Two upright keels carry the rear arms of a small passenger aircraft. They need closing along their lower edges so that together they resist twist.

- The keels' inner faces are 177.5 mm apart.
- Their lower edges follow, in x (aft) and z (up): (436, 372), (560, 414), (850, 566), (1187, 794). The plate must not stand out below them.
- At each end it meets a flat bulkhead, at x 436 and x 1187. Leave room there for a weld.
- Worst twist: one rear arm lifts 1.1 kN at 1,055 mm from the centre plane while the other lifts nothing. Where this enters, at x 1060, the box is about 400 mm deep.
- Mass matters, as in any aircraft.
- Thirty a year, used indoors and out in dry weather.

The twist is 1.1 kN × 1.055 m = 1.16 kN m. Round a box 180 by 400 mm that makes a shear flow of about 8 N/mm, which a thin sheet carries easily. I use 5052-H32, 1.5 mm thick, laser-cut and bent.

Two shallow bends, of about 9° and 6°, follow the keels' edges. The inside radius is 2 mm. The outer face lies flush with the edges and the thickness goes inward. Each end stops about 1 mm short of its bulkhead for the weld.

Since the stress is low, five 90 mm holes take out about 0.13 kg. They leave 43.75 mm of sheet on each side. Across a hole the mean shear is 8 × 177.5 / 87.5 / 1.5 = 11 MPa. The closest two holes still have about 30 mm between them. Along the plate, the flow of a whole pitch gathers there, which gives the highest mean shear: 8 × 120.7 / 30.7 / 1.5 = 21 MPa. That is still low for 5052-H32, which yields in shear at about 90 MPa.

The model, in CadQuery:

```python
"""Tail plate."""

import math
import cadquery as cq


def sin(a):
    return math.sin(math.radians(a))


def cos(a):
    return math.cos(math.radians(a))


SILL_START, SILL_SLOPE = (-1450, 786), 6
SILL = [(1240, 0), (56, 660), (50, 0), (65, 180), (420, 0)]
DECK_T = 1.5


def sill_ends():
    ends = [0]
    for size, radius in SILL:
        ends.append(ends[-1] + (math.radians(size) * radius if radius else size))
    return ends


def sill_at(s, off=0):
    """x, z and heading at s along the face of the cabin's deck, which runs aft and then up the front bulkhead; off is square to it, up and forward."""
    (x, z), heading = SILL_START, -SILL_SLOPE
    for (_, radius), a, b in zip(SILL, sill_ends(), sill_ends()[1:]):
        run = min(max(s - a, 0), b - a)
        turn = math.degrees(run / radius) if radius else 0
        chord = 2 * radius * sin(turn / 2) if radius else run
        x, z, heading = x + chord * cos(heading + turn / 2), z + chord * sin(heading + turn / 2), heading + turn
    return x - off * sin(heading), z + off * cos(heading), heading


SHEET = 2.5
THIN = 1.5
BEND_R = 2
HOOP_S = sill_ends()[3] + math.radians(90 + SILL_SLOPE - SILL[1][0]) * SILL[3][1]  # where that face stands upright, against the front bulkhead
KEEL_Y = 90
HOOP_X = sill_at(HOOP_S, -DECK_T)[0]
TAIL_X = 1187
TAIL_LINE = [(HOOP_X + SHEET, 372), (560, 414), (850, 566), (TAIL_X, 794)]
STRAP_EYE = 90
TAIL_PLATE_EYES = (650, 770, 920, 1020, 1120)

STRAP_W, STRAP_END = 2 * KEEL_Y - SHEET, 1.2  # a welding gap is left at each end


def strap_line(points):
    line = [cq.Vector(*p) for p in points]
    for end, near in ((0, 1), (-1, -2)):
        line[end] += (line[near] - line[end]).normalized() * STRAP_END
    return line


def offset_line(line, amount):
    """The line moved to its left by amount, with sharp corners."""
    normals = [cq.Vector(a.y - b.y, b.x - a.x).normalized() for a, b in zip(line, line[1:])]
    return [
        p + (m + n) * (amount / (1 + m.dot(n)))
        for p, m, n in zip(line, normals[:1] + normals, normals + normals[-1:])
    ]


points = TAIL_LINE
eyes = TAIL_PLATE_EYES

under = strap_line(points)
top = offset_line(under, THIN)
plate = cq.Workplane("XZ").polyline(under + top[::-1]).close().extrude(STRAP_W / 2, both=True)

# bends
for line, radius in ((under, BEND_R + THIN), (top, BEND_R)):
    for p in line[1:-1]:
        plate = plate.edges("|Y").edges(cq.selectors.NearestToPointSelector((p.x, 0, p.y))).fillet(radius)

# eyes, square to the sheet
for (x0, z0), (x1, z1) in zip(points, points[1:]):
    for x in eyes:
        if min(x0, x1) < x < max(x0, x1):
            at = (x, 0, z0 + (z1 - z0) * (x - x0) / (x1 - x0))
            facing = cq.Plane(origin=at, xDir=(0, 1, 0), normal=(z0 - z1, 0, x1 - x0))
            plate = plate.cut(cq.Workplane(facing).circle(STRAP_EYE / 2).extrude(2 * THIN, both=True))

result = plate
```
